- Holds a zoom camera above the tilting axis of a pan-tilt head on an outdoor robot.
- Heights and lengths are counted from the tilt axis with the camera level.
- Camera: 0.52 kg, 56 mm wide. Its flat sole is at 62 mm height, from 62 mm ahead to 58 mm behind. Two M4 threads, 11 mm deep, lie on its centre line 48 mm ahead and 48 mm behind.
- Two upright side plates of 2 mm sheet swing with the camera. Their inner faces are 60 mm apart, with holes for M3 × 8 screws at 58 mm height, 30 mm ahead and behind.
- The head below reaches up to 46 mm from the axis, towards the camera, at some tilts.
- Driving jolts of 5 g, about 25 N.
- One per robot, 20 a year.

The load is small; the screws set the thickness. The side plates' M3 screws enter the edge 4 mm below the camera's sole, so an 8 mm plate puts them at mid-thickness with 2.5 mm of metal above and below. A thinner plate with folded flanges would need bends and nuts for the same job.

So it is a flat blank, laser-cut from 8 mm 5052, 60 mm wide to fill the space between the side plates. Its underside is 54 mm from the axis, 8 mm clear of the head. Four edge holes are drilled 9 mm deep and tapped; an M3 × 8 screw through 2 mm sheet uses 6 mm of that.

Two 4.5 mm holes, 96 mm apart, take the camera's M4 screws from below. The front edge is level with the camera's, and the shelf runs 20 mm past its back. It is powder-coated black.

The model, in CadQuery:

```python
"""Camera shelf.

y points ahead from the tilt axis; z counts up from the shelf's underside, 54 mm above that axis.
"""

import cadquery as cq

CRADLE_HALF = 30
CAMERA_SCREWS = [(0, -48), (0, 48)]
SHELF_T = 8
SHELF_SCREW_Y = (-30, 30)
CLEAR = {3: 3.4, 4: 4.5, 5: 5.5, 6: 6.6, 8: 9, 10: 11, 12: 13.5}  # ISO 273
SIDES = (-1, 1)


shelf = (
    cq.Workplane("XY", origin=(0, -78, 0))
    .box(2 * CRADLE_HALF, 78 + 62, SHELF_T, centered=(True, False, False))
    .edges("|Z")
    .fillet(4)
    .faces(">Z")
    .workplane(origin=(0, 0, SHELF_T))
    .pushPoints(CAMERA_SCREWS)
    .hole(CLEAR[4])
)

for side in SIDES:
    screw_holes = (
        cq.Workplane("YZ", origin=(side * CRADLE_HALF, 0, 0))
        .pushPoints([(y, SHELF_T / 2) for y in SHELF_SCREW_Y])
        .circle(3 / 2)
        .extrude(-side * 9)
    )
    shelf = shelf.cut(screw_holes)

result = shelf
```
